Between the uprights of a surveying instrument lies a well with a tilt sensor and a laser. It needs a lid, which also carries the spirit bubble. Positions are from the well's centre, x across and y fore and aft.

- The well is 50 mm across. Round it lies an O-ring of 1.5 mm cord in a rebate 54.2 mm across and 1.15 mm deep, which the lid must squeeze.
- Four sunk screw heads at (±9.5, ±32.5), in holes 6.4 mm across, are to be covered too.
- Tapped M3 holes at (±16, ±31).
- The seat is level and lies 2.7 mm below the deck's ridge, which runs across over the well's centre. From there the deck falls by 1 degree fore and aft. The recess will be made to suit the lid, within 70 x 90 mm.
- Nothing but the bubble may stand above the deck.
- Bubble: 18 mm across, 8 mm high, bonded in at the centre, its top 1.5 mm above the deck.
- Rain, sun. 2,000 a year, removed only for adjustment.

A flat lid with five holes suits laser cutting from 5052 sheet, painted like its surroundings. I take 2.5 mm sheet: it is thick enough to sink M3 countersunk heads fully.

The outline follows from what must be covered. The O-ring's rebate needs 54.2 mm, so the width is 55 mm. The sunk heads' holes reach 35.7 mm from the centre, so the length is 76 mm. Corners have a radius of 6 mm.

At the lid's front and rear edges, 38 mm from the ridge, the deck has fallen by 0.66 mm. On a seat 2.7 mm below the ridge the lid would stand 0.46 mm above the deck there, which the brief forbids; 2 mm sheet would end only 0.04 mm below it, less than a coat of paint. So I ask the designer of the instrument's frame to put the seat and its O-ring rebate 0.6 mm deeper, the seat to 3.3 mm below the ridge. The lid then ends 0.8 mm below the ridge, and its front and rear edges 0.14 mm below the deck.

Tightened down on its seat, the lid squeezes the cord from 1.5 to 1.15 mm, or 23%, whatever the fitter's hand. The four screw holes are 3.4 mm with 6.7 mm countersinks, made in a jig after cutting. The centre hole is 18.2 mm, leaving 0.1 mm of adhesive all round the bubble, so it can be set level before the bond cures.

The model, in CadQuery:

```python
"""Deck plate."""

import cadquery as cq

SIDES = (1, -1)


def corners(x, y):
    return [(a * x, b * y) for a in SIDES for b in SIDES]


CLEAR = {1.6: 1.8, 2: 2.4, 2.2: 2.6, 2.5: 2.9, 2.9: 3.3, 3: 3.4}  # clearance holes
BUBBLE_D = 18
DECK_PLATE = (55, 76, 6)
DECK_PLATE_T = 2.5
DECK_SINK = 6.72
DECK_SCREWS = corners(16, 31)

width, height, radius = DECK_PLATE

plate = (
    cq.Workplane("XY")
    .rect(width, height)
    .extrude(DECK_PLATE_T)
    .edges("|Z")
    .fillet(radius)
    .faces(">Z")
    .workplane(origin=(0, 0, 0))
    .hole(BUBBLE_D + 0.2)
    .pushPoints(DECK_SCREWS)
    .cskHole(CLEAR[3], DECK_SINK, 90)
)

result = plate
```
